- Two jaws of a small claw turn on M3 screws that hang from the plate above. This piece holds the screws' free ends at their distance and keeps the jaws from dropping off.
- Screw centres: 20.4 mm apart. The jaws run just above this piece with 0.15 mm of end play, which has to stay as set.
- Gear teeth push a screw sideways with up to about 34 N when the servo stalls.
- Room: a wheel turns 3.5 mm below the jaws' lower faces. Screws and a spacer that travel with the right jaw come within 6.7 mm of its pivot; they never swing in between the two pivots.
- 2,000 a year.

Without support below, each pivot would be a cantilever and the gears would push the two apart. A strap across both ends ties them together.

It is a bar of 3 mm acrylic, laser cut, 9 mm wide with round ends. The ends reach 4.5 mm from each pivot, so the parts that swing with the right jaw pass at least 2.2 mm away. The thickness fits above the wheel.

Both holes are 2.6 mm, and the M3 screws form their threads in them. That makes nuts unnecessary, for which there is no height, and the tight thread holds its setting when a screw is backed off to free the jaws. The wall round each thread is 3 mm.

The part in CadQuery (millimetres):

```python
"""Jaw strap."""

import cadquery as cq

SHEET = 3
PILOT_D = 2.6  # an M3 screw forms its own thread in it, tight enough to stay as set; a smaller hole cracks acrylic
JAW_Y = 10.2
STRAP_W = 9

result = (
    cq.Workplane("XY")
    .slot2D(2 * JAW_Y + STRAP_W, STRAP_W)
    .pushPoints([(JAW_Y, 0), (-JAW_Y, 0)])
    .circle(PILOT_D / 2)
    .extrude(SHEET)
)
```
